- This arm carries the undriven side of a robot leg's joint, on a plain steel pin.
- Datum: the joint's axis, z = 0 on the arm's inner face, z positive toward the joint; x toward the cross plate; mm.
- Pin 4 h8 × 6, with 0.4 chamfers. It runs in a bearing 4 × 7 × 2.5 whose near face is at z 1.4; the inner ring is 5 across.
- The bearing sits in a box whose face is at z 0.6, open round the bearing, 8.5 across at the face and 7 at the bearing. The box must never rub on the arm.
- Cross plate: 4 thick, centred at x 19, with a notch 10 wide, its floor at z 0, and an M2 nut behind the floor.
- Load on the pin: 13 N sideways, and 5 N along it toward the joint.
- The joint is set by eye in steps of 45° when the servo is trimmed.
- Quantity: 600 a year, indoors.

A 3 mm plate alone grips the pin poorly. With a blind hole 2.4 mm deep, chamfer and lead-in leave 1.7 mm of grip, and 13 N out at the bearing presses the hole's edge with about 28 MPa. So I add a cone, 9 mm wide at the arm and 1.2 mm high. Grip grows to 2.9 mm, and the edge pressure, F/(dL) + 6M/(dL²), falls to about 8.5 MPa.

The cone's tip is 5 mm across, no wider than the inner ring, and ends 0.2 mm short of it. If the fork comes out narrow, the cone lands on the ring, which turns with the arm, and the box stays clear.

The arm is printed in PETG with the cone up, and the hole is reamed to 3.96 mm for the press fit.

Ears on both sides of a 9.8 mm neck straddle the cross plate, and one countersunk screw holds them there. Five small notches round the end, 45° apart, serve for trimming.

The model, in CadQuery:

```python
"""Yoke idler arm. Drawn the other way up from the brief's datum: its inner face is at z = 17, and the joint lies toward -z."""

from math import sqrt
import cadquery as cq

COXA = 38
PLATE = 3
WALL = 4
EDGE = 0.5
M2_CLEAR = 2.2
SINK_D = 4
ARM_Z = 17
FORK_Z = ARM_Z + PLATE
RACE_D = 5
PIN_DEPTH = 2.4
PIN_BOSS_D, PIN_BOSS_H = 9, 1.2  # a cone on the idler arm grips the pin up to the bearing
PIN_HOLE_D = 3.96
LEAD_IN = 0.3
ARM_W = 15
ARM_TAIL = 24
ARM_NECK = 9.8
NOTCH_FIT, EAR_RELIEF_D, EAR_RELIEF_AT = 0.1, 1.6, (1.35, 5.2)  # the ears carry the pin's 13 N to the cross plate: a snug notch, and wider reliefs that spare their roots
MARK_W, MARK_STEP = 1, 45  # calibration notches round the idler arms
CROSS_X = COXA / 2
SIDES = (-1, 1)
QUARTERS = [(a, b) for a in SIDES for b in SIDES]


def level(z):
    return cq.Workplane("XY", origin=(0, 0, z))


def marks():
    """Calibration notches in the round end of an idler arm."""
    return (
        level(ARM_Z)
        .polarArray(ARM_W / 2, 180 - 2 * MARK_STEP, 4 * MARK_STEP, 5)
        .polygon(4, MARK_W * sqrt(2))
        .extrude(PLATE)
    )


def pin_boss():
    """On an idler arm's inner face; its tip is no wider than the bearing's inner ring."""
    tip = ARM_Z - PIN_BOSS_H
    return (
        cq.Workplane("XZ")
        .polyline([(0, tip), (RACE_D / 2, tip), (PIN_BOSS_D / 2, ARM_Z), (0, ARM_Z)])
        .close()
        .revolve(360, (0, 0, 0), (0, 1, 0))
    )


def pin_hole():
    """A press-fit bore from the boss's tip up, with its lead-in."""
    tip = ARM_Z - PIN_BOSS_H
    r = PIN_HOLE_D / 2
    return (
        cq.Workplane("XZ")
        .polyline([
            (0, tip),
            (r + LEAD_IN, tip),
            (r, tip + LEAD_IN),
            (r, ARM_Z + PIN_DEPTH),
            (0, ARM_Z + PIN_DEPTH),
        ])
        .close()
        .revolve(360, (0, 0, 0), (0, 1, 0))
    )


def yoke_arm(head_d):
    """Blank of a yoke arm, lying on +z of its joint, notched for the cross plate."""
    blank = (
        level(ARM_Z)
        .moveTo(0, -head_d / 2)
        .lineTo(ARM_TAIL, -head_d / 2)
        .lineTo(ARM_TAIL, head_d / 2)
        .lineTo(0, head_d / 2)
        .threePointArc((-head_d / 2, 0), (0, -head_d / 2))
        .close()
        .extrude(PLATE)
        .edges("|Z").edges(">X").chamfer(EDGE)
        .faces(">Z").edges().chamfer(EDGE)
    )
    notches = (
        level(ARM_Z)
        .pushPoints([(CROSS_X, s * (ARM_NECK + ARM_W) / 2) for s in SIDES])
        .rect(WALL + NOTCH_FIT, ARM_W)
        .extrude(PLATE)
    )
    reliefs = (
        level(ARM_Z)
        .pushPoints([(CROSS_X + a * EAR_RELIEF_AT[0], b * EAR_RELIEF_AT[1]) for a, b in QUARTERS])
        .circle(EAR_RELIEF_D / 2)
        .extrude(PLATE)
    )
    return (
        blank.cut(notches)
        .cut(reliefs)
        .faces(">Z")
        .workplane(origin=(CROSS_X, 0, FORK_Z))
        .cskHole(M2_CLEAR, SINK_D, 90)
    )


result = yoke_arm(ARM_W).cut(marks()).union(pin_boss()).cut(pin_hole())
```
